We need the cover over the spinning lidar head on top of a floor robot. It keeps fingers and furniture off the head and lets it see out.

Datum: the head's axis, at the lower ends of three screw bosses under the deck; z is up.

- Bosses: 5 mm across, 1.7 mm pilot holes, 42 mm from the axis at 90°, 225° and 315°.
- Deck: z 2.3 to 4.5, with a 73.6 mm hole round the axis. The cover is fitted from below.
- Head: 62 mm across, up to z 23.5. Its 8 mm lens looks out at z 15. At most 40° of the circle may be blocked.
- A belt runs below z -2. Nothing may rise above z 27.

If the robot wedges under a rail, it pushes on the cover's top edge with 30 N. Indoor use; 100,000 a year.

The cap must be open all round at lens height and still take 30 N from the side. It is an ABS moulding with walls about 2 mm thick.

Three windows, each 110° long and 8 mm high, centre on the lens. They leave three posts of 10°, so 30° is blocked. Each post is about 6.2 mm wide and 2.1 mm thick. With 10 N on each, bent its weak way, the stress is 10 × 4 / 4.6 = 9 MPa, low for ABS. The windows need slides in the mould.

The body is 73.2 mm across at the foot, 0.2 mm clear of the deck's hole all round, and narrows by about 1° for release. It clears the head by 3 mm at the side and 1.5 mm on top. Three lugs, 2 mm thick, reach out under the deck to the bosses, so no screw shows and a pull upward bears on the bosses.

The model, in CadQuery:

```python
"""Turret cap, drawn about the head's axis. Here z counts from the floor: the brief's z 0 is 69. TURRET is the axis's place on the robot."""

from math import acos, atan2, cos, degrees, hypot, radians, sin
import cadquery as cq

WALL = 2.0
SMALL_CLEAR = 2.5


def polar(radius, angle, at=(0, 0)):
    return at[0] + radius * cos(radians(angle)), at[1] + radius * sin(radians(angle))


HEIGHT = 96
TURRET = (0, 22)
CAP_R = 36.6
CAP_Z = 67
SLIT_Z = (80, 88)
SLIT_ARC = 110
SLIT_WAYS = (30, 150, 270)
CAP_LUGS = [polar(42, angle, TURRET) for angle in (90, 225, 315)]


def ring(*profile, arc=360):
    """A profile of (radius, z) revolved about the upright axis, over an arc that starts on +x."""
    return cq.Workplane("XZ").polyline(profile).close().revolve(arc, (0, 0, 0), (0, 1, 0))


def cap_r(z):
    return CAP_R - 0.018 * (z - CAP_Z)


CAP_INSIDE = [(cap_r(z) - wall, z) for z, wall in ((93.2, WALL + 0.1), (SLIT_Z[0] - 1, WALL + 0.1), (CAP_Z, WALL))]


def slit(way, inner, outer):
    """One of the scanner's three windows, with round corners."""
    wedge = ring((inner, SLIT_Z[0]), (outer, SLIT_Z[0]), (outer, SLIT_Z[1]), (inner, SLIT_Z[1]), arc=SLIT_ARC)
    wedge = wedge.edges("%LINE and (not |Z)").fillet(1.8)
    return wedge.rotate((0, 0, 0), (0, 0, 1), way - SLIT_ARC / 2)


def lug(x, y):
    """A screw lug that narrows outward from the cap's wall to a round tip about (x, y)."""
    tip, root = (x, y), (x * 0.8, y * 0.8)
    way = degrees(atan2(y, x))
    lean = degrees(acos((5 - 3.5) / hypot(x - root[0], y - root[1])))
    return (
        cq.Workplane("XY", origin=(0, 0, CAP_Z))
        .moveTo(*polar(5, way - lean, root))
        .lineTo(*polar(3.5, way - lean, tip))
        .threePointArc(polar(3.5, way, tip), polar(3.5, way + lean, tip))
        .lineTo(*polar(5, way + lean, root))
        .close()
        .extrude(WALL)
    )


def make_turret_cap():
    top = HEIGHT - WALL
    part = ring((CAP_R, CAP_Z), (cap_r(94.2), 94.2), (cap_r(HEIGHT) - 1.8, HEIGHT), (0, HEIGHT), (0, top), (cap_r(top) - 2.8, top), *CAP_INSIDE)
    for way in SLIT_WAYS:
        part = part.cut(slit(way, 30, 45))

    lugs = [(x - TURRET[0], y - TURRET[1]) for x, y in CAP_LUGS]
    base = cq.Workplane("XY", origin=(0, 0, CAP_Z))
    inside = base.circle(CAP_R - WALL / 2).extrude(WALL)
    holes = base.pushPoints(lugs).circle(SMALL_CLEAR / 2).extrude(WALL)
    for x, y in lugs:
        part = part.union(lug(x, y).cut(inside))
    return part.cut(holes)


result = make_turret_cap()
```
